Two plastic cranks at the ends of this shaft move a toy's legs in turn, so they must stay exactly opposed for the toy's life. Measured from the middle, a clutch hub is pressed on with its inner face at -9.5 mm, and a spring collar with its inner face at +9.2 mm. The cranks follow outside them and end at ±19.4 mm. Between hub and collar, a gear with a 3.12 mm bore must turn freely on the shaft when the clutch slips, and a coil spring of 3.4 mm inside diameter surrounds it. The torque reaches 46 N mm at about 70 rpm. The assembler has a hand press but no angle gauge; volume is 100,000 a year.

With no angle gauge on the line, the shaft itself has to set the angles. I use plain 3 mm steel wire, 38.8 mm long, with a flat at each end, both on the same side. D-shaped bores then fit one way only, which a knurl would not ensure. One wheel grinds both flats in one holding, so they can't be twisted against each other.

The flats lie 1 mm from the axis, which leaves a 0.5 mm step where each ends. Hub and collar are pressed on until they meet that step, so it sets their positions too. The flats end 0.3 mm inside their faces, to suit the chamfers of their bores.

Between the flats the wire stays round, for the loose gear and the spring. Even at the flats, the weakest section, 46 N mm makes only about 13 MPa of shear, so soft C10C is strong enough. Chamfered ends lead into the bores, and nickel plating prevents rust.

CAD program (CadQuery, mm):

```python
"""Crankshaft. A flat at each end, both on one side. The output gear and the spring ride on the plain middle."""

import cadquery as cq

FINE_LEAD_IN = 0.3
SHAFT_D = 3
SHAFT_HALF = 19.4
FLAT = 1
OUTPUT_X = -9.5
COLLAR_X = 9.2
PIN_CHAMFER = 0.125


def wire_pin(d, length):
    return cq.Workplane("XY").cylinder(length, d / 2).edges("%CIRCLE").chamfer(PIN_CHAMFER * d)


SHAFT_FLATS = ((-SHAFT_HALF, OUTPUT_X - FINE_LEAD_IN), (COLLAR_X + FINE_LEAD_IN, SHAFT_HALF))

shaft = wire_pin(SHAFT_D, 2 * SHAFT_HALF)
for z0, z1 in SHAFT_FLATS:
    shaft = shaft.cut(
        cq.Workplane("XY", origin=(FLAT, 0, z0)).box(
            SHAFT_D - FLAT, 2 * SHAFT_D, z1 - z0, centered=(False, True, False)
        )
    )

result = shaft
```
